Air leaves a robot's dust bin through a 26 mm round hole in its door and enters a blower through an equal hole on the same axis. Seal the two flat faces against 2,200 Pa: they are 3 mm apart with the bin latched, 2.4 when it is pushed to its stops, and open whenever the owner empties it. The blower's face is 58 across. Dust in the air has already been filtered, and the latch can spare about 4 N for this joint. Supply 100,000 a year.

Since both holes are round and in line, a plain ring does the job. Its bore is 26, the same as the holes, so it adds no step to the air's way.

Width is a matter of force. With soft PU foam of 10 kPa at 25% squeeze, a 4 mm web gives an outside of 34 and an area of 377 mm², which is 3.8 N. A wider ring would use up more than the latch can spare.

The foam is 4 thick. That gives the 25% when latched and 40% at the stops, so the ring still fills the gap when the bin springs back on its latch.

It is cut from sheet on a steel-rule die and glued to the blower. There it stays in the robot and is not handled each time the bin is emptied.

The part in FreeCAD (millimetres):

```python
"""Fan gasket."""

import FreeCAD as App
import Part
from FreeCAD import Vector

FAN_INLET = 26
GASKET_T = 4
GASKET_WEB = 4

outer = Part.makeCylinder(FAN_INLET / 2 + GASKET_WEB, GASKET_T)
inlet = Part.makeCylinder(FAN_INLET / 2, GASKET_T)
gasket = outer.cut(inlet)

result = gasket
Part.show(result)
```
